In the waist joint of a robot's arm, this part holds the motor behind a reducer. All depths run back from the reducer's rear face, which has a recess 124 mm wide and 3 deep: the stator, 115 in diameter, has its iron from 16.5 to 41.5 and its windings, 110 across, from 10 to 48, the rotor's bearing, 40 × 52 × 7, lies from 54 to 61, and a brake sits at 65 on three M3 on a 75 circle. Twelve M6 on a 142 circle pass from the reducer into a pedestal whose face lies at 8 and whose bore is 128 for the first 12 mm and 126 below, and up to 823 N m goes that way; the motor's 8 mm lead leaves sideways at 45, midway between two of the M6, where the pedestal has a notch 14 wide from its face down to a 24 mm port, and one housing is needed a year.

The rotor runs in a narrow air gap, so stator, bearing and reducer must share one axis. I turn the part from 6061 bar and cut the stator's bore, the bearing's seat and the front spigot in one chucking.

The stator is bonded in a bore of 115.05 and stops on a shoulder of 112 at the end of its iron. The bearing sits between a 48 mm shoulder and a snap ring. Round the stator the body is 124 mm across, which leaves a 4.5 mm wall and still drops into the pedestal.

The arm's torque doesn't pass through that thin wall. It goes through a flange 157 mm across and 8 thick, clamped flat between reducer and pedestal by the twelve screws. The front spigot is 2.5 long, 0.5 less than the reducer's recess is deep: at 3 it could touch bottom before the flange seats. Behind the flange, a land of 127.95 centres the drive in the pedestal's bore. An 8.5 mm side hole lets the lead out.

The model, in build123d:

```python
"""Waist motor housing.

z = 0 is the reducer's output face, 62 in front of its rear face; the part lies behind it, at negative z.
"""

import math
from types import SimpleNamespace as Sizes
from build123d import *

LEAD = 0.5
SLIP = 0.05
SEAT = 0.01
SPIGOT = 2.5  # length of the front spigot; the reducer's recess is 3 deep, so the flange seats first
PITCH = {3: 0.5, 4: 0.7, 5: 0.8, 6: 1, 8: 1.25, 10: 1.5}  # ISO 261 coarse
CLEAR = {3: 3.4, 4: 4.5, 5: 5.5, 6: 6.6, 8: 9, 10: 11}  # ISO 273 medium
SNAP_RING = {32: (1.2, 33, 1.3), 42: (1.5, 43.2, 1.6), 52: (1.5, 53.5, 1.6), 200: (3, 204, 3.15)}  # type SB, without lugs, for thin section bearings


def ring_of(pcd, count, start=0):
    return [(pcd / 2 * math.cos(a), pcd / 2 * math.sin(a)) for a in (math.radians(start + 360 * k / count) for k in range(count))]


def drive_sizes(frame, ratings, d, length, out, out_pcd, out_m, out_n, pcd, m, n, motor, motor_torque, can, bearing, bore, wall, brake_d, lead):
    """A hollow joint drive. Its depths run back from its output face, toward -z.

    ratings: the reducer's N m at 2000 rpm, as a mean and as a peak; motor: outside, stack, length, air gap diameter, rotor bore; lead: the motor's cable.
    """
    j = Sizes(**locals())
    j.flange, j.pilot = length + (8 if d > 100 else 7), can + 4
    j.hub_d, j.hub_pcd, j.liner = motor[4] + 19, motor[4] + 10, bore - 2
    j.stator = length + 10
    j.stack = j.stator + (motor[2] - motor[1]) / 2
    j.room = j.stator + motor[2] + 2
    j.seat = j.room + 4
    j.back = j.seat + bearing[2] + 4
    j.brake, j.end = j.back + 16, j.back + 25
    j.mounts, j.outputs, j.hub_screws = ring_of(pcd, n, 180 / n), ring_of(out_pcd, out_n, 180 / out_n), ring_of(j.hub_pcd, 4, 45)
    j.brake_screws = ring_of(j.brake_d - 9, 3, 90)
    j.notch = can / 2 + lead + 2
    return j


SLEW = drive_sizes(50, (370, 590, 823), 157, 62, 128, 80, 8, 8, 142, 6, 12, (115, 25, 38, 87, 72), 4.1, 124, (40, 52, 7), 28, 18, 84, 8)  # the waist's: the reducer's output bearing takes the shoulder's torque as tilt
DOWN = (Align.CENTER, Align.CENTER, Align.MAX)
X, Y, Z = Vector(1, 0, 0), Vector(0, 1, 0), Vector(0, 0, 1)


def facing(point, normal, x_dir=None):
    """A frame at a point, with its z along the normal."""
    return Plane(point, x_dir=x_dir or (Y if abs(Vector(normal).X) > 0.9 else X), z_dir=normal).location


def frames(at, points):
    return [(Pos(0, 0, at) if isinstance(at, (int, float)) else at) * Pos(*p) for p in points]


def drill(at, points, d, depth):
    """Holes down from a height or a frame."""
    with Locations(*frames(at, points)):
        Cylinder(d / 2, depth, align=DOWN, mode=Mode.SUBTRACT)


def tap(at, points, m, depth):
    """Blind threads, with the tap drill's run-out under them."""
    drill(at, points, m, depth)
    drill(at, points, round(m - PITCH[m] + 0.01, 1), depth + 2 * PITCH[m])


CENTRE = [(0, 0)]


def turned(*points, lead=LEAD):
    """The half section through (diameter, z) points, with a lead-in chamfer on its square outside corners."""
    p, out = [Vector(d / 2, z) for d, z in points], []
    sense = sum(a.cross(b).Z for a, b in zip(p, p[1:] + p[:1]))
    for a, b, c in zip(p[-1:] + p, p, p[1:] + p[:1]):
        sharp = lead and b.X > 0 and (b - a).cross(c - b).Z * sense > 0 and abs((b - a).dot(c - b)) < 1e-6 and min((b - a).length, (c - b).length) > 3.2 * lead
        out += [b + (a - b).normalized() * lead, b + (c - b).normalized() * lead] if sharp else [b]
    with BuildSketch(Plane.XZ) as half:
        Polygon(*[(v.X, v.Y) for v in out], align=None)
    return half.sketch


def steps(*runs):
    """Section points from a first z and then (diameter, to z) runs."""
    ends = [runs[0], *[z for _, z in runs[1:]]]
    return [point for (d, z), before in zip(runs[1:], ends) for point in ((d, before), (d, z))]


def sleeve(outside, inside=None, lead=LEAD):
    """The half section between outside and inside runs; without an inside it is solid."""
    return turned(*steps(*outside), *steps(*(inside or (outside[0], (0, outside[-1][1]))))[::-1], lead=lead)


j = SLEW

(d, stack, *_), (_, seat, width), (_, groove, ring) = j.motor, j.bearing, SNAP_RING[j.bearing[1]]
with BuildPart() as housing:
    revolve(sleeve((-j.back, (j.can, -j.flange - 8), (j.pilot - SLIP, -j.flange), (j.d, -j.length), (j.can - SLIP, SPIGOT - j.length)),
                   (-j.back, (seat - 4, -j.seat - width), (seat - SEAT, -j.seat), (groove, ring - j.seat), (seat - SEAT, -j.room), (d - 3, -j.stack - stack), (d + SLIP, SPIGOT - j.length))), Axis.Z)
    drill(-j.length, j.mounts, CLEAR[j.m], j.flange - j.length)
    tap(facing((0, 0, -j.back), -Z, -X), j.brake_screws, 3, 7)
    drill(facing((j.can / 2 + 1, 0, 5 - j.room), X), CENTRE, max(7.5, j.lead + 0.5), 10)  # motor leads

result = housing.part
```
